This is the shin tube of a prosthetic leg, between two steel adapters. Clinics clamp onto it with standard 30 mm fittings, so the outside diameter is fixed. Each adapter enters with a ground spigot, 26.16 mm in diameter and 20.5 mm long, with a 1.5 mm radius at its root. For the shortest wearer the adapters' shoulders are 42 mm apart; taller wearers need more. The upper joint is permanent. The lower one must turn for toe-out, then grip when a collar of 30.04 mm bore, lying 1 to 5.5 mm above the lower shoulder, is tightened. Walking bends the tube fore and aft with up to 158 N m. It may get wet. We need 3,000 a year.

Length differs with each wearer, so the part is sawn from 7075 tube. The bore is opened to 26.2 mm, which leaves 0.04 mm of play on the spigots and keeps the joint from rocking. The wall is then 1.9 mm, and 158 N m over a section modulus of 1109 mm³ gives 142 MPa, well below what 7075 bears. Both mouths have a 1.5 mm chamfer to clear the radius at the spigot's root, so the tube's end still seats on the shoulder. A slit 1.6 mm wide and 13 mm long lets the collar close the lower end. It stops short of the spigot's 20.5 mm, so the tube is backed along all of it. It lies at the back, in the plane of bending, where shear in the wall is nil and the edges don't slide along each other. The tube is left bare, so how it stands sweat is to be tested.

The model, in OpenSCAD:

```openscad
// Pylon.

$fn = 96;
eps = 0.01;

ankle_ball_z = 171; // heights of the joints' centres below and above the tube, each adapter_top from its adapter's shoulder
shin_ball_z = 288;
tube_d = 30;
adapter_top = 37.5;
tube_chamfer = 1.5;
tube_bore = 26.2;
tube_l = shin_ball_z - ankle_ball_z - 2 * adapter_top;
slit_w = 1.6;
slit_l = 13;

module lead_in(d, size) {
    translate([0, 0, -eps])
        cylinder(h = 2 * size + eps, r1 = d / 2 + size + eps, r2 = d / 2 - size);
}

module slit() {
    translate([0, tube_d, 0])
        rotate([90, 0, 0])
            linear_extrude(tube_d)
                hull()
                    for (y = [-1, 1])
                        translate([0, y * (slit_l - slit_w / 2)])
                            circle(d = slit_w);
}

difference() {
    cylinder(h = tube_l, d = tube_d);
    translate([0, 0, -eps])
        cylinder(h = tube_l + 2 * eps, d = tube_bore);
    lead_in(tube_bore, tube_chamfer);
    translate([0, 0, tube_l])
        mirror([0, 0, 1])
            lead_in(tube_bore, tube_chamfer);
    slit();
}
```
